Please design the padding of a wheelchair's seat cushion.

- Finished cushion: 420 x 420 mm and 56 mm thick, with 21 mm corner radii. The cover is 0.6 mm cloth, glued on, and the underside is closed by 0.3 mm cloth.
- Below, centred, lies a stiff board of 406 x 360 x 4 mm with 21 mm corner radii. The padding must wrap its edges so that no hard rim is felt.
- The seat is tested with 1200 N; users weigh up to 100 kg and may sit for hours.
- The upper edge should be soft to the thighs.
- The chair is lifted into vans, so every 100 g counts.

Yearly quantity: 200.

Firm polyurethane foam of 150 kg/m³ keeps a heavy user off the board, but a solid block would weigh about 1.4 kg. I rout it from slab, which needs no mould at 200 a year.

The outline is 418.8 mm square, to leave room for the cover, with a 10 mm round along the top edge. From below, a recess takes the board flush, so foam surrounds it on all sides.

Then 42 cells, each 49 mm square, are routed upward from the recess. They save about 0.54 kg. Between them stand ribs 8 mm thick, and a closed layer of 14 mm stays on top to spread the load, so the grid should not be felt. The cells' corners have 10 mm radii for a stout cutter.

Over the board about 49 000 mm² of ribs and border remain, so 1200 N presses them with 25 kPa. How far they settle over hours is still to be tested.

CAD program (FreeCAD, mm):

```python
"""Cushion foam."""

import FreeCAD as App
import Part
from FreeCAD import Vector

CUSHION, CUSHION_T, CUSHION_R, CUSHION_EDGE, CUSHION_BOARD, COVER_T, BACKING_T = 420, 56, 21, 10, 4, 0.6, 0.3
BOARD_SIZE = (406, 360)
SEAT_CELLS = (57, 57, 7, 6)
SEAT_LAYER = 14
CELL_RIB = 8
CELL_R = 10


def rounded_block(length, width, height, radius, low=0):
    """A block centred on the z axis, standing on z = low, with rounded upright edges."""
    block = Part.makeBox(length, width, height, Vector(-length / 2, -width / 2, low))
    upright = [e for e in block.Edges if e.BoundBox.ZLength > height / 2]
    return block.makeFillet(radius, upright)


FOAM_FROM = BACKING_T + CUSHION_BOARD


def cushion_body(inset, low, thick=CUSHION_T):
    side = CUSHION - 2 * inset
    top = thick - inset
    body = rounded_block(side, side, top - low, CUSHION_R - inset, low)
    rim = [e for e in body.Edges if abs(e.CenterOfMass.z - top) < 1e-4]
    return body.makeFillet(CUSHION_EDGE + COVER_T - inset, rim)


def seat_cells(cells, height):
    step_x, step_y, count_x, count_y = cells
    cell = rounded_block(step_x - CELL_RIB, step_y - CELL_RIB, height, CELL_R)
    return [
        cell.translated(Vector((i - (count_x - 1) / 2) * step_x, (j - (count_y - 1) / 2) * step_y, 0))
        for i in range(count_x)
        for j in range(count_y)
    ]


def make_cushion_foam():
    foam = cushion_body(COVER_T, BACKING_T)
    foam = foam.cut(rounded_block(*BOARD_SIZE, FOAM_FROM, CUSHION_R))
    return foam.cut(seat_cells(SEAT_CELLS, CUSHION_T - COVER_T - SEAT_LAYER))


result = make_cushion_foam()
Part.show(result)
```
